Under each fork of a pallet truck runs a castor with twin wheels, and this piece joins their axle to the swivel bearing. Heights are from the floor. The wheels are 65 mm in diameter and 26 mm wide, with crowned treads, and stand 14 mm apart with a 1 mm shim on each side. Their 20 mm axle trails the swivel axis by 42 mm. The bearing's underside is at 68 mm. Its inner ring has a 35 mm bore and a 66 mm outside diameter, and takes eight M4 screws from above on a 45 mm circle; its outer ring stands still. The castor carries 3.8 kN and swivels freely through full turns. Underneath, 15 mm must stay clear of the floor. 600 a year.

With only 14 mm between the wheels, a fork outside them would cost width, so a single web of 12 mm runs between them. The piece is milled from C45 bar in two set-ups, which avoids a weld next to the bearing's seat.

On top is a disc of 58 mm, 5 mm thick, that touches only the turning inner ring. Its size is a compromise: it has to hold the 45 mm screw circle, yet stay about 2 mm clear of the treads just below its rear edge. A spigot 6 mm high centres it in the ring. The trail puts 3.8 kN x 42 mm = 160 N·m on the joint, at most 1.8 kN on one screw.

The web reaches 16 mm behind and below the axle's middle, which leaves 6 mm of steel round the bore and 16.5 mm to the floor. The axle is pressed into a reamed 20 mm seat.

The part in CadQuery (millimetres):

```python
"""Castor yoke."""

import cadquery as cq

LEAD_IN = 0.5
TRAIL = 42
CASTOR_D = 65
CASTOR_BEARING = (20, 42, 12)  # ISO 15 6004
RACE = (35, 95, 15)
RACE_Z = 68
RACE_PCD = (45, 83)
YOKE_D = 58
YOKE_WEB = 12
YOKE_FLANGE_Z = 63
YOKE_TAIL = TRAIL + 16
YOKE_FOOT = 16.5

YOKE_SPIGOT, YOKE_TOP, WEB_TOP, WEB_FRONT = RACE[0] - 0.02, RACE_Z + 6, YOKE_FLANGE_Z - 0.5, YOKE_D / 2 - 1

web = cq.Workplane("XY", origin=(-YOKE_TAIL, 0, YOKE_FOOT)).box(
    WEB_FRONT + YOKE_TAIL, YOKE_WEB, YOKE_FLANGE_Z - YOKE_FOOT, centered=(False, True, False)
)

# the tail passes under the race's outer ring
relief = (
    cq.Workplane("XY", origin=(0, 0, WEB_TOP))
    .circle(2 * YOKE_TAIL)
    .circle(YOKE_D / 2)
    .extrude(YOKE_FLANGE_Z - WEB_TOP)
)

bearing_bore = (
    cq.Workplane("XZ", origin=(-TRAIL, YOKE_WEB / 2, CASTOR_D / 2))
    .circle(CASTOR_BEARING[0] / 2)
    .extrude(YOKE_WEB)
    .faces(">Y")
    .edges()
    .workplane(origin=(-TRAIL, YOKE_WEB / 2, CASTOR_D / 2))
) if False else None

web = web.cut(relief)
web = (
    web.copyWorkplane(cq.Workplane("ZX", origin=(-TRAIL, YOKE_WEB / 2, CASTOR_D / 2)))
    .cskHole(CASTOR_BEARING[0], CASTOR_BEARING[0] + 2 * LEAD_IN, 90)
)

flange = (
    cq.Workplane("XY", origin=(0, 0, YOKE_FLANGE_Z))
    .circle(YOKE_D / 2)
    .extrude(RACE_Z - YOKE_FLANGE_Z)
    .faces(">Z")
    .workplane()
    .polarArray(RACE_PCD[0] / 2, 22.5, 360, 8)
    .hole(4)
)

spigot = (
    cq.Workplane("XY", origin=(0, 0, RACE_Z))
    .circle(YOKE_SPIGOT / 2)
    .extrude(YOKE_TOP - RACE_Z)
    .faces(">Z")
    .edges()
    .chamfer(LEAD_IN)
)

result = web.union(flange.union(spigot))
```
